An air cylinder lies lengthwise in a carriage, between and above two parallel tubes. Screws hold its rod end. The blind end has nothing under it yet, and that is your part.

From the cylinder's axis: the blind end is a block 64 mm square and 38 mm long, the four edges that run along the cylinder rounded to 8 mm. The tubes are 38 mm across, with their axes 60 mm below and 135 mm to each side. The support must fit between them. The cylinder must drop in from above and needs no fastening here.

The whole cylinder weighs 4.8 kg, which puts 25 N on this end. Its push acts above the tubes and can add 105 N. The carriage starts and stops six times a minute. We build 20 a year.

This is a cradle with little load, so one flat plate across the carriage is enough. I cut it by laser from 10 mm mild steel.

A notch 65 mm wide takes the 64 mm block with half a millimetre each side. Its floor lies 32 mm below the axis, so the block rests at its proper height. The notch is 10 mm deep, which takes in the block's rounded edges and 2 mm of its flat sides, enough to keep the cylinder from shifting sideways, and open at the top for dropping in.

The plate spans the 232 mm between the tubes. Its ends are 30 mm high and centred on the tube axes. They touch the round tubes at mid-height, and the weld fills the wedges above and below. Under the notch 43 mm of plate remains; 130 N at mid-span gives 2.4 MPa there. The upper edges slope down from the notch to the ends.

The part in build123d (millimetres):

```python
"""Saddle. The blind end of the traverse cylinder lies in its notch.

The origin is on the cylinder's axis; Y is up and Z runs along the cylinder.
The constants are named by the machine's axes: Y across, Z up from the floor.
"""

from build123d import *

RAIL_Z = 1253
CYLINDER_PLATE_T = 10
TRAVERSE_Z = 1313
TUBE_D = 38
TUBE_Y = 135
TUBE_INNER = TUBE_Y - TUBE_D / 2
TRAVERSE_CAP_W = 64


def outline(points, radius=0):
    """A sketch through corner points, with rounded corners."""
    turning = sum(a[0] * b[1] - a[1] * b[0] for a, b in zip(points, points[1:] + points[:1]))
    with BuildSketch() as sketch:
        Polygon(*(points if turning > 0 else points[::-1]), align=None)
        if radius:
            fillet(sketch.vertices(), radius)
    return sketch.sketch


def symmetric(half):
    """The corner points of one half, followed by their mirror images."""
    return half + [(-x, y) for x, y in reversed(half)]


drop, half = TRAVERSE_Z - RAIL_Z, TRAVERSE_CAP_W / 2
with BuildPart() as part:
    with BuildSketch():
        add(outline(symmetric([(TUBE_INNER, -drop - 15), (TUBE_INNER, -drop + 15), (half + 14, 10 - half)]), 2))
        RectangleRounded(TRAVERSE_CAP_W + 1, TRAVERSE_CAP_W, 2, mode=Mode.SUBTRACT)
    extrude(amount=CYLINDER_PLATE_T)

result = part.part
```
